I need the end stop for the arm's first axis, 60 a year. The turntable must turn 180° each way and stop about a degree later. A 60 mm round dog hangs from it at 272 mm radius, with its tip 48 mm above the base's machined face. The turntable's underside is at 98 mm, and the shroud brackets screwed under it sweep round at 93 mm.

Two 20 mm shoulder bolts, 30 mm long under the head, stand in that face at 272 mm radius, 27° either side of the stop's middle position. Two bought buffers, 56 wide, 42 high and 30 thick, meet the dog. Each is held by two M6 screws 32 mm apart, 29 mm below the buffer's middle.

Peak drive torque is 11,000 N m. Keep between 235 and 305 mm radius. Brackets cross 38 mm above the face, 45° and 90° either side of the middle. It's greasy and dusty in there.

A fixed post wastes angle. Half the post (18), a buffer (30) and the dog's radius (30) make 78 mm, or 16.7° at 272 mm radius. If the post can be dragged 18°, the stop comes at 181.3°.

So the part is a curved bar, 58 mm wide and 102° long, with two arc slots 20.2 mm wide that ride on the shoulder bolts. It is 29.5 mm thick, which leaves 0.5 mm of play under the bolt heads and passes below the brackets.

The post is 90 mm high, 3 mm under the turntable's brackets, and holds each buffer level with the dog's free end. The dog pushes square to the buffer's face from 16.7° off the post's middle, so the lever is 272 × cos 16.7° = 261 mm. The stop force is 11,000 / 0.261 = 42 kN, acting 39.5 mm above the bar. On the 56 × 36 mm post that gives about 138 MPa, which 42CrMo4 carries.

A curved bar with a tall post would waste most of a plate, so it is sand-cast with stock all round and milled. The M6 threads are 11 deep from each side, so they don't meet.

The model, in build123d:

```python
"""Stop slider."""

import math
from collections import namedtuple
from build123d import *

def tan(degrees):
    return math.tan(math.radians(degrees))


def grid(xs, ys):
    return [(x, y) for x in xs for y in ys]


def oblong(x0, x1, y0, y1, r=0):
    return [(x0, y0, r), (x1, y0, r), (x1, y1, r), (x0, y1, r)]


def centred(length, width, r=0):
    return oblong(-length / 2, length / 2, -width / 2, width / 2, r)


Holes = namedtuple("Holes", "face points d depth kind sink through", defaults=("drill", None, False))
Seat = namedtuple("Seat", "face d height cored fit spigot sealed", defaults=(0, False, 0, False))
Flat = namedtuple("Flat", "face length width height")
PITCH = {4: 0.7, 5: 0.8, 6: 1, 8: 1.25, 10: 1.5, 12: 1.75, 16: 2, 20: 2.5}
MIDDLE = [(0, 0)]
ON = (Align.CENTER, Align.CENTER, Align.MIN)
LEAD_IN = 0.5
RAMP, RAMP_ANGLE = 2.5, 20  # ISO 3601-2: the lead-in of a bore that an O-ring enters
WORLD = Location()
STOP_R = 272
STOP_SWING = 18
STOP_BOLT = 20
STOP_BAR, STOP_POST = (102, 58, 29.5), (56, 36, 90)  # degrees, width, thickness; the post's three sides
STOP_BOLTS = (153, 207)
STOP_PAD = (56, 42, 30)
STOP_PAD_SCREWS = grid((-16, 16), (-29,))
STOP_PAD_THREADS = [Holes(Plane((-STOP_R, side * STOP_POST[1] / 2, STOP_POST[2] - STOP_PAD[1] / 2), (-side, 0, 0), (0, side, 0)), STOP_PAD_SCREWS, 6, 11, "tap") for side in (-1, 1)]


def on(frame, plane, points=MIDDLE, lift=0, turn=0):
    return [frame * plane.location * Pos(x, y, lift) * Rot(0, 0, turn) for x, y in points]


def trace(corners, inset=0, closed=True):
    """Lines and arcs through corners (x, y, radius), moved to their left by inset."""
    points, edges, ends = [Vector(c[0], c[1]) for c in corners], [], []
    for k, (point, corner) in enumerate(zip(points, corners)):
        before, after = point - points[k - 1], points[(k + 1) % len(points)] - point
        if not closed:
            before, after = after if k == 0 else before, before if k == len(points) - 1 else after
        before, after = before.normalized(), after.normalized()
        turn = math.atan2(before.cross(after).Z, before.dot(after))
        point = point + Vector(-before.Y - after.Y, before.X + after.X) * inset / (1 + before.dot(after))
        radius = max(corner[2] - math.copysign(1, turn) * inset, 0.5) if len(corner) > 2 and corner[2] else 0
        reach = radius * math.tan(abs(turn) / 2)
        ends.append((point - before * reach, point + after * reach, before))
    for k, (start, end, way) in enumerate(ends):
        if (end - start).length > 1e-6:
            edges.append(Edge.make_tangent_arc(start, way, end))
        following = ends[(k + 1) % len(ends)][0]
        if (closed or k < len(ends) - 1) and (following - end).length > 1e-6:
            edges.append(Edge.make_line(end, following))
    return edges


def outline(corners, inset=0):
    """A sketch of a polygon with rounded corners, drawn in by inset."""
    area = sum(a[0] * b[1] - a[1] * b[0] for a, b in zip(corners, [*corners[1:], corners[0]]))
    return Face(Wire(trace(corners if area > 0 else corners[::-1], inset)))


def prism(plane, sketch, height, mode=Mode.ADD):
    extrude(plane * sketch, abs(height), plane.z_dir * math.copysign(1, height), mode=mode)


def spun(corners, plane=Plane.XY, mode=Mode.ADD, inset=0):
    """Revolves a section (radius, height) about the plane's normal."""
    revolve(plane * (Plane.XZ * outline(corners, inset)), Axis(plane.origin, plane.z_dir), mode=mode)


def discs(plane, d, z0, z1, points=MIDDLE, mode=Mode.ADD):
    with Locations(*on(WORLD, plane, points, min(z0, z1))):
        Cylinder(d / 2, abs(z1 - z0), align=ON, mode=mode)


def waste(cut):
    """What a face, a seat with its lead-ins, or each hole of a pattern takes away."""
    with BuildPart() as chips:
        if isinstance(cut, Flat):
            prism(Plane.XY, outline(centred(cut.length, cut.width, 10)), cut.height)
        elif isinstance(cut, Seat):
            r, inner, top = cut.d / 2, cut.spigot / 2, cut.height
            long, wide = (RAMP, RAMP * tan(RAMP_ANGLE)) if cut.sealed else (LEAD_IN, LEAD_IN)
            mouth = [(r, top - long), (r + wide, top)] if cut.fit else [(r, top)]
            nose = [(inner - LEAD_IN, top), (inner, top - LEAD_IN)] if inner else [(0, top)]
            spun([(inner, 0), (r, 0), *mouth, *nose])
        else:
            discs(Plane.XY, cut.d, -cut.depth, 0)
            if cut.kind == "tap":
                discs(Plane.XY, cut.d - PITCH[cut.d], -cut.depth - 2 * PITCH[cut.d], 0)
            if cut.kind == "ream":
                discs(Plane.XY, cut.d - 0.2, -cut.depth - 1, 0)
            if cut.sink:
                discs(Plane.XY, cut.sink[0], -cut.sink[1], 1)
    return [at * chips.solid() for at in on(WORLD, cut.face, cut.points if isinstance(cut, Holes) else MIDDLE)]


def machine(cuts):
    """Faces and seats in turn, then all holes."""
    holes = []
    for cut in cuts.values():
        if isinstance(cut, Holes):
            holes += waste(cut)
        else:
            add(waste(cut), mode=Mode.SUBTRACT)
    if holes:
        add(holes, mode=Mode.SUBTRACT)


arc, width, thick = STOP_BAR
with BuildPart() as slider:
    revolve((Plane.XZ * outline(oblong(STOP_R - width / 2, STOP_R + width / 2, 0, thick))).rotate(Axis.Z, 180 - arc / 2), Axis.Z, arc)
    fillet(slider.edges().filter_by(Axis.Z), 22)
    with Locations((-STOP_R, 0)):
        Box(*STOP_POST, align=ON)
    with BuildSketch():
        for angle in STOP_BOLTS:
            SlotArc(Edge.make_circle(STOP_R, start_angle=angle - STOP_SWING, end_angle=angle + STOP_SWING), STOP_BOLT + 0.2)
    extrude(amount=thick, mode=Mode.SUBTRACT)
    machine(dict(enumerate(STOP_PAD_THREADS)))

result = slider.part
```
